Design the output shaft of a robot's wrist, which a worm wheel turns.
- Datum: the middle of the wrist's housing, along the shaft; plus points to the hand.
- Worm wheel: hexagon bore 17 mm, from −13 to +11 mm.
- Bearings: 20 × 32 × 7 mm from +11 to +18; 15 × 28 × 7 mm from −20 to −13, held by a 15 mm circlip outside it.
- Angle sensor: its 15 mm ring sits between −32 and −25 mm.
- Hand: a clamp 15 mm wide with a 24 mm hexagon bore, from +21 to +36 mm. Its M5 pinch bolt crosses 13.5 mm from the axis, at the clamp's middle, and must stop the hand sliding off.
- Wires for the hand pass along the axis and need a 10 mm hole.
- Torque 70 N m peak; 15 kg hangs 63 mm from the datum.
- Greased inside, wet at the hand.
- 30 a year.

Torque runs from the wheel to the hand past a 10 mm wire hole, so little steel is left. At the 17 mm hexagon, taken as a round of that size, 70 N m gives 16 × 70,000 × 17 / (π × (17⁴ − 10⁴)) = 82 MPa. 42CrMo4 carries that with a good margin. The hanging 15 kg adds about 10 MPa of bending at the larger bearing.

The shaft is turned with steps that grow toward the hand: 15, 20, a 24 mm shoulder, then 29 mm for the hand's hexagon. The wheel and the smaller bearing go on from the thin end, where the circlip closes the stack.

Hexagons drive both wheel and hand without keys. They are milled 0.03 mm under their bores. The 17 mm one fits within the 20 mm diameter, so it needs no step of its own.

The pinch bolt cuts 1 mm into one flat of the 24 mm hexagon. A notch 4.5 mm wide and 1.2 mm deep lets it pass, and the bolt then locks the hand lengthwise.

The model, in CadQuery:

```python
"""Wrist shaft."""

import math
import cadquery as cq

BEARINGS = {"6902": (15, 28, 7), "6804": (20, 32, 7)}
BEARINGS["6804"] = (20, 32, 7 + 2) if False else (20, 32, 9 - 2)
CIRCLIPS = {15: (14.3, 1.0, 3.6)}  # DIN 471: groove, thickness, lug
LEAD_IN, CORNER_LEAD_IN = 0.5, 2  # the second takes the corners off a hexagon or square

tube, hexagon, stub, bore, gap, hub = 40, 17, 24, 10, 1, 15
WORM_COVER = 4
SENSOR = 8
PINCH_BOLT = 13.5


def hexagon_flats(flats, span):
    """Six flats on a shaft, 0.03 under the bore that they drive."""
    return (
        cq.Workplane("XY", origin=(0, 0, span[0]))
        .circle(flats)
        .polygon(6, (flats - 0.03) / math.cos(math.pi / 6))
        .extrude(span[1] - span[0])
    )


half, small, large = tube / 2, BEARINGS["6902"][0], BEARINGS["6804"][0]
groove, clip, _ = CIRCLIPS[small]
wheel_span = BEARINGS["6902"][2] - half, half - 2 - BEARINGS["6804"][2]
bottom = -half - WORM_COVER - SENSOR - 1
start = half + gap
end = start + hub

points = [
    (bore / 2 + LEAD_IN, bottom),
    (small / 2 - LEAD_IN, bottom),
    (small / 2, bottom + LEAD_IN),
    (small / 2, -half - clip - 0.1),
    (groove / 2, -half - clip - 0.1),
    (groove / 2, -half),
    (small / 2, -half),
    (small / 2, wheel_span[0]),
    (large / 2 - CORNER_LEAD_IN, wheel_span[0]),
    (large / 2, wheel_span[0] + CORNER_LEAD_IN),
    (large / 2, half - 2),
    (large / 2 + 2 - LEAD_IN, half - 2),
    (large / 2 + 2, half - 2 + LEAD_IN),
    (large / 2 + 2, start),
    ((stub + 5) / 2, start),
    ((stub + 5) / 2, end - CORNER_LEAD_IN),
    ((stub + 5) / 2 - CORNER_LEAD_IN, end),
    (bore / 2 + LEAD_IN, end),
    (bore / 2, end - LEAD_IN),
    (bore / 2, bottom + LEAD_IN),
]

shaft = cq.Workplane("XZ").polyline(points).close().revolve(360, (0, 0), (0, 1))
shaft = shaft.cut(hexagon_flats(hexagon, wheel_span))
shaft = shaft.cut(hexagon_flats(stub, (start, end)))

# the pinch bolt passes through this notch, so that the hand cannot slide off
notch = cq.Workplane("XY", origin=(0, PINCH_BOLT - 2.7, start + hub / 2)).box(
    24, 20 - (PINCH_BOLT - 2.7), 4.5, centered=(True, False, True)
)

result = shaft.cut(notch)
```
